On the underside of a bag gripper, 35 brass cup fittings hang from a tapped plate of 328 × 236 mm with 7 mm corners. When a cup catches a carton's edge, the fitting's thread takes the knock, and its plastic sealing washer lies open to dirt. Add a piece that protects both.

The fittings stand seven by five at 46 mm, centred, the seven along the length. Measured down from the tapped plate's face, each has a 2 mm washer and then an 11 mm collar, both 18.5 mm across. The rubber cup starts below that and must stay free.

Use the twenty M5 screws that already close the gripper from below, at x = ±157 with y = 0, ±55 and ±110; at y = ±110 with x = ±31.4 and ±94.2; and at (0, ±69). No screw head may touch the load. 150 a year.

A flat sheet with a close hole round every collar does both jobs. At 4 mm thick it covers the 2 mm washer and reaches 2 mm down the collar. The other 9 mm of collar stays free, and so does the cup.

The holes are 19.3 mm, which leaves 0.4 mm all round. Fittings screw in without touching, but a knocked one leans on the plate before its thread takes the whole blow.

I laser-cut outline and collar holes from 6061-T6 and break the outline's edges on the mill, since bags rub past them. The twenty screw holes are drilled in a jig and countersunk to 11.2 mm, so the heads lie flush. The cone ends 2.9 mm down, inside the sheet, and the screws clamp on full metal. Anodising finishes it.

The model, in CadQuery:

```python
"""Cup plate. It covers the sealing washers, and takes side knocks off the fittings' threads.

z = 0 is its underside, where the screw heads lie; its top, at z = 4, lies against the tapped plate's face.
"""

import cadquery as cq

CUP_NECK = 18.5
CUP_PITCH = 46
CUPS = [(i * CUP_PITCH, j * CUP_PITCH) for i in range(-3, 4) for j in range(-2, 3)]
MANIFOLD, CORNER = (328, 236), 7
CUP_PLATE = 4
PLATE_SCREWS = [(62.8 * (i - 2.5), 55 * (j - 2)) for i in range(6) for j in range(5) if i in (0, 5) or j in (0, 4)] + [(0, -69), (0, 69)]

cup_plate_blank = (
    cq.Workplane("XY")
    .box(*MANIFOLD, CUP_PLATE, centered=(True, True, False))
    .edges("|Z")
    .fillet(CORNER)
    .faces(">Z")
    .workplane(origin=(0, 0, 0))
    .pushPoints(CUPS)
    .hole(CUP_NECK + 2 * 0.4)
)

# plate screws, with their heads sunk into the underside
result = (
    cup_plate_blank.faces("<Z")
    .workplane(origin=(0, 0, 0))
    .pushPoints(PLATE_SCREWS)
    .cskHole(5.5, 11.2, 90)
)
```
